Beginners will drift a 128 g quadcopter into walls. Each rotor needs a fence on its outer side that turns a light touch away, weighs a gram or two, and can be replaced with a screwdriver while the body stays closed.

Origin: rotor axis, at the seam between the body's shells; x points straight outboard. The blades sweep a radius of 68 mm. At the tips they lie about 20 to 21 mm high, nearer the hub down to 15 mm. A fixed tube, 5.6 mm across, surrounds the rotor's shaft. Under the rotor the body ends in a pod, whose nose lies 10 to 14 mm from the axis. Across that nose runs a slot from 0 to 2.1 mm high, open outward and fanning about 51° either side of x. Below it a notch 3.3 mm wide runs in along x and ends 2.6 mm below the seam. There a 1.4 × 5 mm screw comes up at x = 11.4, its head seated at −3.8 mm.

Stay within 95 mm of the axis. Dry use at 0 to 40 °C. Quantity: 400,000 a year.

A fence that gets bumped should bend and recover, so it is PP, moulded in one piece. Three spokes, 51° apart, carry a rim of 79 mm radius, 10 mm outside the blade tips.

The rods are 1.6 mm wide and 2.8 mm high. Standing on edge, they resist vertical bending about three times as well as the same rod laid flat, and that is the direction in which a spoke could meet the blades. The spokes leave the body level, then rise at 10.5°, and pass about 8 mm under the tips. The rim's middle is level with the blades and its ends lie 6 mm lower. By an estimate still to be tested, about 0.4 N upward on the rim at a spoke's end lifts that spoke into the blades: 0.4 × 53² × (3 × 64 − 53) / (6 × 1400 × 2.4) is about 8 mm, with PP at 1400 MPa and 2.4 mm⁴ for the rounded rod. A wall that presses the rim inward at the middle spoke does the same at about 1 N, since the rim stands 20 mm above the root there. Both leave out the help that the rim brings from the other spokes.

The spokes flare into a flat root 2 mm thick, which fills the slot and half embraces the shaft's tube. A boss under it slides into the notch and takes the screw. The mould's parting climbs with the spokes, half way up their sides, so no slide is needed.

The part in CadQuery (millimetres):

```python
"""Guard. Slides into the pod's nose from outside until its root cradles the shaft tube; one screw from below holds it."""

import math
import cadquery as cq

DRAFT, FINE_DRAFT = 1.0, 0.6  # on the boss; in the screw hole
LEAD_IN = 0.4  # chamfer on the upper edge of the root's hollow for the tube
SMALL_PILOT_D = 1.1
TUBE_D = 5.6
GUARD_R, GUARD_Z, GUARD_SAG, SPOKE_ANGLE = 79, 21.7, 6, 51  # the rim's ends lie lower than its middle
ROD_W, ROD_H = 1.6, 2.8
ROOT_W = 2.6
ROOT_H = 2.0
ROOT_BLEND = 1.5
ROOT_NOSE_R, ROOT_SIDE_R = 13.9, 11.4  # its front edge, at the middle spoke and at the side spokes
SPOKE_KNEE, SPOKE_RISE = 14.8, 10.5  # level as far as the knee, then rising by so many degrees
SPOKE_BEND_R, CORNER_R = 70, 10
KEEL_R, KEEL_D, KEEL_Z = 11.4, 3.1, -2.6  # a boss under the root takes the guard's screw from below


def tan(degrees):
    return math.tan(math.radians(degrees))


def polar(r, degrees):
    return r * math.cos(math.radians(degrees)), r * math.sin(math.radians(degrees))


def pin(at, d, root, end, draft=DRAFT):
    """A boss or cored hole that is d across at its end, and grows toward its root."""
    height = abs(end - root)
    return cq.Solid.makeCone(d / 2 + height * tan(draft), d / 2, height, cq.Vector(*at, root), cq.Vector(0, 0, end - root))


def spoke_z(r):
    return ROOT_H / 2 + max(r - SPOKE_KNEE, 0) * tan(SPOKE_RISE)


def guard_paths():
    """Stations (point, direction, height of the rod) up the middle spoke's bend, round the corner from a side spoke, and along the rim."""
    rise = cq.Vector(1, 0, tan(SPOKE_RISE))
    start, end = cq.Vector(SPOKE_BEND_R, 0, spoke_z(SPOKE_BEND_R)), cq.Vector(GUARD_R - 0.2, 0, GUARD_Z - 0.4)
    knee = cq.Edge.makeBezier([start, start + rise * (0.6 * (GUARD_R - SPOKE_BEND_R)), end])
    middle = [(knee.positionAt(k / 6), knee.tangentAt(k / 6), ROD_H - 1.1 * (k / 6) ** 2) for k in range(7)]
    sweep = math.degrees(math.asin(CORNER_R / (GUARD_R - CORNER_R)))
    half = SPOKE_ANGLE - sweep
    rim_slope = 2 * GUARD_SAG / (GUARD_R * math.radians(half))
    rim = [
        (cq.Vector(*polar(GUARD_R, half * t), GUARD_Z - GUARD_SAG * t * t), cq.Vector(*polar(1, half * t - 90), rim_slope * t), ROD_H)
        for t in (k / 8 for k in range(8, -9, -1))
    ]
    r = math.sqrt((GUARD_R - CORNER_R) ** 2 - CORNER_R ** 2)
    length = CORNER_R * math.radians(90 + sweep)
    heights = cq.Edge.makeSpline(
        [cq.Vector(0, spoke_z(r), 0), cq.Vector(length, GUARD_Z - GUARD_SAG, 0)],
        tangents=[cq.Vector(1, rise.z, 0), cq.Vector(1, rim_slope, 0)],
    )
    corner = []
    for t in (k / 8 for k in range(9)):
        turn = (90 + sweep) * t
        slope = heights.tangentAt(t)
        centre = cq.Vector(*polar(GUARD_R - CORNER_R, half), heights.positionAt(t).y)
        point = centre + cq.Vector(*polar(CORNER_R, SPOKE_ANGLE + 90 - turn), 0)
        corner.append((point, cq.Vector(*polar(1, SPOKE_ANGLE - turn), slope.y / slope.x), ROD_H))
    return middle, corner, rim


def rod_section(point, way, height, width=ROD_W):
    across = cq.Vector(0, 0, 1).cross(way).normalized()
    x, y, r = width / 2, height / 2, 0.65
    c = r * (1 - math.sqrt(0.5))
    return (
        cq.Workplane(cq.Plane(point, across, way))
        .moveTo(-x, r - y)
        .threePointArc((c - x, c - y), (r - x, -y))
        .lineTo(x - r, -y)
        .threePointArc((x - c, c - y), (x, r - y))
        .lineTo(x, y - r)
        .threePointArc((x - c, y - c), (x - r, y))
        .lineTo(r - x, y)
        .threePointArc((c - x, y - c), (-x, y - r))
        .close()
        .val()
    )


def spoke(angle, last):
    """Wide at the knee, then straight up to the station where it bends."""
    way = cq.Vector(*polar(1, angle), 0)
    root = rod_section(way * SPOKE_KNEE + cq.Vector(0, 0, spoke_z(SPOKE_KNEE)), way, ROOT_H, ROOT_W)
    rod = rod_section(way * (SPOKE_KNEE + 5) + cq.Vector(0, 0, spoke_z(SPOKE_KNEE + 5)), last[1], ROD_H)
    return cq.Solid.makeLoft([root, rod, rod_section(*last)], True)


def root_outline():
    """A fan between the side spokes, with a stub for each spoke."""
    half = ROOT_W / 2

    def on_side(r, across):
        (x, y), (dx, dy) = polar(r, SPOKE_ANGLE), polar(across, SPOKE_ANGLE + 90)
        return x + dx, y + dy

    side = [(SPOKE_KNEE, half), (ROOT_NOSE_R, half), on_side(ROOT_SIDE_R, -half), on_side(SPOKE_KNEE, -half), on_side(SPOKE_KNEE, half), on_side(0, half)]
    return side + [(x, -y) for x, y in side[::-1]]


middle, corner, rim = guard_paths()
side = [spoke(SPOKE_ANGLE, corner[0]), cq.Solid.makeLoft([rod_section(*station) for station in corner])]

guard = (
    cq.Workplane("XY")
    .polyline(root_outline())
    .close()
    .extrude(ROOT_H)
    # the inner corners between the stubs and the fan
    .edges("|Z")
    .filter(lambda e: TUBE_D < math.hypot(e.Center().x, e.Center().y) < SPOKE_KNEE)
    .fillet(ROOT_BLEND)
    .cut(cq.Workplane("XY", origin=(0, 0, -1)).circle((TUBE_D + 0.4) / 2).extrude(ROOT_H + 1))
    .cut(pin((0, 0), TUBE_D + 0.4, ROOT_H, ROOT_H - LEAD_IN, 45))
    .union(pin((KEEL_R, 0), KEEL_D, 0, KEEL_Z))
    .cut(pin((KEEL_R, 0), SMALL_PILOT_D - 0.05, KEEL_Z, ROOT_H, FINE_DRAFT))
    .union(spoke(0, middle[0]))
    .union(cq.Solid.makeLoft([rod_section(*station) for station in middle]))
)
for s in side + [s.mirror("XZ") for s in side]:
    guard = guard.union(s)
guard = guard.union(cq.Solid.makeLoft([rod_section(*station) for station in rim]))

result = guard
```
